A pair of ball bearings, 35 mm in outside diameter, sits in an aluminium beam and stands 0.5 mm proud of its rear face. We need the piece that holds them in. The ball screw they carry belongs to a lift, and when the lift is driven hard against its lower stops the screw pushes the bearings outward with up to 14 kN. The beam has four M5 threads in a 36 mm square round the bearings' axis. The screw's lock nut, 24 mm across, turns in the middle and must stay free. Volume: 500 a year.

What is asked is a flat ring that presses on the outer race only and doesn't yield at 14 kN. I cut a 52 mm square with 8 mm corners by laser from S355, drill the four 5.5 mm holes in a jig and zinc plate it.

The opening is 29 mm. That clears the lock nut by 2.5 mm and leaves a 3 mm wide lip over the bearing.

Thickness follows from bending across the middle, where two strips of 11.5 mm remain. The screws, tightened to 3.5 N m, clamp with about 15 kN, a little more than the thrust. Half of that acts at the screws, 18 mm out, and returns from the race at about 10 mm: 7.5 kN x 7.8 mm over 2 x 11.5 x 8²/6 mm³ is about 240 MPa. S355 takes that; 6061 aluminium would have little left.

Because the bearings stand proud, the plate never touches the beam, and the screws' whole tension clamps the races.

CAD program (CadQuery, mm):

```python
"""Bearing retainer. Takes the drive's whole thrust if the deck is driven down onto its rest bolts. Its screws, at 3.5 N m, clamp the bearings with 15 kN."""

import cadquery as cq

RETAINER_T = 8
RETAINER_PITCH = 36

CLEAR = {3: 3.4, 4: 4.5, 5: 5.5, 6: 6.6, 8: 9, 10: 10.5}

THRUST_SHOULDER_D = 28

result = (
    cq.Workplane("XY")
    .rect(RETAINER_PITCH + 16, RETAINER_PITCH + 16)
    .extrude(RETAINER_T)
    .edges("|Z")
    .fillet(8)
    .faces(">Z")
    .workplane(origin=(0, 0, RETAINER_T))
    .hole(THRUST_SHOULDER_D + 1)
    .faces(">Z")
    .workplane(origin=(0, 0, RETAINER_T))
    .rarray(RETAINER_PITCH, RETAINER_PITCH, 2, 2)
    .hole(CLEAR[5])
)
```
